A hydraulic oil tank of welded mild steel needs an outlet near its bottom for a gear pump that draws 73 L/min. The tank's end plate is 4 mm thick and has a 50 mm hole. A bought hose union with a G1 1/2 female thread, a flat gasket and a 38 mm bore screws on from outside and covers 20 mm of the thread. Its hexagon is 55 mm across flats and needs room for a spanner clear of the plate. The joint sees suction and the tank's static head, with vibration from a diesel machine. Fifty are made each year.

A suction line must not starve its pump, so the port keeps the union's full 38 mm bore. At 73 L/min the oil moves at 1.1 m/s.

The part is turned from S235, which welds readily to the tank. A spigot of 49.8 mm diameter and 3 mm length centres it in the 50 mm hole. A 64 mm collar, 5 mm thick, sits flat on the plate and carries the weld around its rim, away from the thread.

Beyond the collar comes the G1 1/2 male thread. The port stands 45 mm out from the plate. With the union 20 mm on, its hexagon starts 25 mm from the plate and a spanner can reach it. The flat ring at the end, between the 38 mm bore and a 44 mm edge, is the gasket's seat. A bevel outside it starts the union.

CAD program (CadQuery, mm):

```python
"""Oil port."""

import cadquery as cq

HEAD_T = 3
PORT_D = 50
G112 = (47.8, 2.309)
PORT_L = 45

PROFILE = [  # turned piece, as (radius, z)
    (19, -HEAD_T),
    (PORT_D / 2 - 0.1, -HEAD_T),
    (PORT_D / 2 - 0.1, 0),
    (32, 0),
    (32, 5),
    (G112[0] / 2, 5),
    (G112[0] / 2, PORT_L - 2),
    (22, PORT_L),
    (19, PORT_L),
]

result = cq.Workplane("XZ").polyline(PROFILE).close().revolve(360, (0, 0), (0, 1))
```
